At the top of a lift mast, an upright steel band wraps round behind the rails and stiffens their top tie. Its upper edge needs a connection to each rail. Datum: ground under the truck's steering axis; x toward the forks, y outward, z up, in mm.

- Band: 8 thick, z = 2,350 to 2,500. Its inner face runs at y = 345 from x = 666 back to 444, bends with an inside radius of 12, then runs at 45° to about (320, 221). Ahead of x = 460 its flanks rise further, to z = 2,585 there and 2,615 from x = 560 on. An M12 screw with a spacer holds each flank to the rail at x = 620, z = 2,578.
- Rail: outer face at y = 300, x = 520 to 676.
- A moving yoke rises through the space. Its edge lies at y = 310 ahead of x = 450, and from there runs at 45° to (376, 236).
- A lift ram, 60 in diameter, is lowered in from above at x = 482, y = 282, after the rib is welded.
- A pad pushes the rail sideways with 2.4 kN at z = 2,510.
- Welded structure, indoors, 600 a year.

One screw a side holds the band's raised flanks, but without a welded link the band could still slip and turn against the rail and add little to the tie below. A flat rib closes that gap and makes both work as one deep section.

It lies at z = 2,482 to 2,494, just under the band's edge behind the rail and close to the pad's push. Beside the rail the flank stands up to 121 mm over it, so the upper welds there need a slim torch. I use 12 mm S355, laser-cut, because the outline has to follow the band for a continuous weld.

Beside the rail the rib fills the full 45 mm gap. Further back it narrows to let the yoke rise: 6 mm remain at the straight side and about 5 mm along the 45° part. The ram passes with 4 mm to spare when it is lowered in.

The narrowest section there is 23 by 12 mm. The whole 2.4 kN would pull it by only 9 MPa, but bending counts for more: the push acts at the rail's middle, up to 268 mm ahead of this strip, which makes 640 N m. Rib and band together have a section modulus of about 3,070 mm³ at the rib's inner edge, so the rib would see about 210 MPa if they took it all, under the 355 MPa of S355. The 50 mm thick tie below is far stiffer and takes most of it.

The outer corner has a 14 mm radius, which clears the band's 12 mm bend. The rib is flat and fits both sides when turned over.

The model, in FreeCAD:

```python
"""Band rib. Holds the band's upper edge to the rail, so that band and top tie act as one deep tie; the yoke rises inside it. Here z = 0 is the rib's underside, 2,482 above the ground."""

import math
import FreeCAD as App
import Part
from FreeCAD import Vector


def both(offset, centre=0):
    return (centre - offset, centre + offset)


RUN_GAP = 4
RAIL_X = 598
RAIL_DEPTH = 156
MAST_HALF = 300
RAIL_BACK, RAIL_FRONT = both(RAIL_DEPTH / 2, RAIL_X)
RAM_Y = 282
RAM_D = 60
OUTER_TIE_HALF = 355
TIE_KNEE_X = 440
BAND_T = 8
BAND_HALF = OUTER_TIE_HALF - 2
RIB_T = 12
RIB_END = 215


def shape(*corners):
    points = [Vector(x, y, 0) for x, y in corners]
    return Part.Face(Part.makePolygon(points + points[:1]))


BAND_FRONT = RAIL_FRONT - 10
BAND_KNEE = TIE_KNEE_X + 1
BAND_R = 12

flank, knee, inside = BAND_HALF - BAND_T, BAND_KNEE + BAND_T * math.tan(math.radians(45 / 2)), RAM_Y + RAM_D / 2 + RUN_GAP
bevel = inside - RIB_END
outline = shape((BAND_FRONT, flank), (knee, flank), (knee - flank + RIB_END + 6, RIB_END + 6), (knee - flank + RIB_END + 6, RIB_END), (knee + 4 - bevel, RIB_END), (knee + 4, inside),
                (RAIL_BACK, inside), (RAIL_BACK, MAST_HALF), (BAND_FRONT, MAST_HALF))
part = outline.extrude(Vector(0, 0, RIB_T))
knee_edges = [e for e in part.Edges if e.CenterOfMass.distanceToPoint(Vector(knee, flank, RIB_T / 2)) < 0.01]
part = part.makeFillet(BAND_R + 2, knee_edges)

result = part
Part.show(result)
```
